This plate closes the bottom of an oil diffusion pump and boils 0.4 litre of silicone oil at 240 °C with 1,785 W. Returning oil should travel inward slowly, so light fractions leave first.

Heights are from the underside, flush with the end of the 180 mm casing bore. A 10 mm drain stub with a 5 mm bore enters at 11.5 mm. At 9 mm stand a jet stack, 146 mm outside and 144 mm inside, and a 59.2 mm vapour bell, both to be centred. A splash baffle, 170 mm inside, surrounds the stack. At work the oil stands 8 mm deep inside the stack. A 4 mm pin at 72.5 mm radius, opposite the foreline, aims the stack. A central tie rod has its shoulder at 19 mm and an M5 foot 8 mm long.

Below, four studs at 75 mm radius clamp a flat 134 mm heater with 2.5 kN each. Air pushes up with 1 bar. 300 a year.

One piece of 304 gives the floor no joint in the hot oil except at its rim. It is cut from plate and turned, grooves included, and the gaps are milled.

The floor is 9 mm thick out to 82 mm radius, where the studs pull. The rim beyond is 4 mm, as a full floor would cover the lower part of the drain stub; air pressure loads it with 0.75 x 0.1 x (90 / 4)² = 38 MPa. This gutter does not drain.

Five ring grooves, 10 mm wide, leave fins 10 mm high, level with the hub. Oil 8 mm deep wets about 210 cm² of their sides and 124 cm² of floor between them, against a flat 161 cm². Each fin has three 10 mm gaps, offset by 60° from the next fin's, to lead the oil along every groove on its way in. With fins of 6 mm they would fail to: the oil would cover the fins by 8 - 6 = 2 mm and could run straight in over them. At work the taller fins displace about 8 cm³ more oil, which lifts it by less than 1 mm, so it stays below their tops.

The outer fin, 143.2 mm across, centres the stack with 0.4 mm a side; the second groove centres the bell. The hub rises to 19 mm, and the tie rod's hole leaves 6 mm of metal below.

CAD program (CadQuery, mm):

```python
"""Boiler plate."""

import cadquery as cq

WALL = 2
LOWER_R = 92
BORE_R = LOWER_R - WALL
FIT = 0.4  # play of a piece in its weld socket, across
SLIP = 0.4  # play of nested jet pieces, a side
FLOOR_T, FIN_H, HUB_H = 9, 10, 10
GUTTER_R, RIM_T = 82, 4  # the thin rim is welded from inside, below the drain
GROOVE_W, GROOVE_R, GROOVE_PITCH, GROOVES, CHANNELS = 10, 12, 13, 5, 3
HUB_M, HUB_PITCH, HUB_TAP, HUB_DRILL = 5, 0.8, 10, 13
PIN_D = 4
PIN_DEPTH = 5
JET_T = 1
JET_R = 73
FIN_R, PIN_R = JET_R - JET_T - SLIP, JET_R - JET_T / 2

floor_top = cq.Workplane("XY", origin=(0, 0, FLOOR_T))

fins = floor_top.circle(FIN_R).extrude(FIN_H)
for k in range(GROOVES):
    r = GROOVE_R + k * GROOVE_PITCH
    groove = (
        cq.Workplane("XY", origin=(0, 0, FLOOR_T))
        .circle(r + GROOVE_W / 2)
        .circle(r - GROOVE_W / 2)
        .extrude(FIN_H)
    )
    # staggered gaps lead the oil along each groove on its way inward, as the fins stand higher than the oil
    gaps = (
        cq.Workplane("XY", origin=(0, 0, FLOOR_T))
        .polarArray(r + GROOVE_PITCH / 2, k * 180 / CHANNELS, 360, CHANNELS)
        .rect(GROOVE_PITCH, GROOVE_W)
        .extrude(FIN_H)
    )
    fins = fins.cut(groove).cut(gaps)

result = (
    cq.Workplane("XY")
    .circle(BORE_R - FIT / 2)
    .extrude(RIM_T)
    .union(cq.Workplane("XY").circle(GUTTER_R).extrude(FLOOR_T))
    .union(fins)
    .union(cq.Workplane("XY").circle(GROOVE_R - GROOVE_W / 2).extrude(FLOOR_T + HUB_H))
    .faces(">Z")
    .workplane()
    .hole(HUB_M, HUB_TAP)
    .faces(">Z")
    .workplane()
    .hole(HUB_M - HUB_PITCH, HUB_DRILL)
    .copyWorkplane(cq.Workplane("XY", origin=(0, 0, FLOOR_T)))
    .pushPoints([(PIN_R, 0)])
    .hole(PIN_D, PIN_DEPTH)
)
```
